An armature hangs under a casting by two steel bars, 78 mm long and 12 mm wide. With the bars directly against the casting, the air gap below the armature would be 1.5 mm; it should be 0.5 mm. One of these parts goes above each bar.

- Two M6 screws hold each bar. They stand on its centre line, 33 mm apart.
- A fitter must be able to exchange the part for a thinner or thicker one from the bar's outer side, with the screws eased but not removed. A hook or finger has to get hold of it.
- It is clamped by both screws and sees 350 N of pulsating pull at 100 Hz.
- Dry indoor air with some oil.
- 400 a year, plus other thicknesses in small numbers.

The thickness is simply 1.5 − 0.5 = 1 mm, so it is cut from 1 mm sheet. Stainless 304 needs no coating that could wear away and change the gap. The same laser outline serves every other thickness.

To come out past standing screws, the piece has two slots, 6.6 mm wide, open on the edge facing the core. Each ends 3.3 mm beyond the screw's centre, so the sheet also lies behind the screws and surrounds them on three sides.

It is 50 mm long, enough to take in both screws 33 mm apart with sheet outside them. Its 19 mm width covers the 12 mm bar and leaves a 7 mm tab on the outer side. A 4 mm eye in the tab takes a hook. Corners have a 1 mm radius, and the part is tumbled, because a burr under a clamped face would falsify the gap.

The model, in CadQuery:

```python
"""Gap shim. Its slots slip over the two screws of a core bar, which stand on the x axis; it is drawn out toward +y by its eye."""

import cadquery as cq

CLEAR = {3: 3.4, 4: 4.5, 5: 5.5, 6: 6.6, 8: 9}      # clearance holes
BAR_W = 12
PULL_X = 16.5
SHIM_T = 1
SHIM_L, SHIM_W, SHIM_EYE, SHIM_CORNER = 50, 19, 4, 1

shim = (
    cq.Workplane("XY")
    .center(0, -BAR_W / 2)
    .moveTo(0, SHIM_W / 2)
    .rect(SHIM_L, SHIM_W)
    .extrude(SHIM_T)
    .pushPoints([(-PULL_X, 0), (PULL_X, 0)])
    .slot2D(BAR_W + CLEAR[6], CLEAR[6], 90)
    .cutBlind(SHIM_T)
)
shim = shim.edges("|Z").edges("<Y or >Y").fillet(SHIM_CORNER)

eye = (
    cq.Workplane("XY")
    .moveTo(0, SHIM_W - BAR_W / 2 - SHIM_EYE)
    .circle(SHIM_EYE / 2)
    .extrude(SHIM_T)
)

result = shim.cut(eye)
```
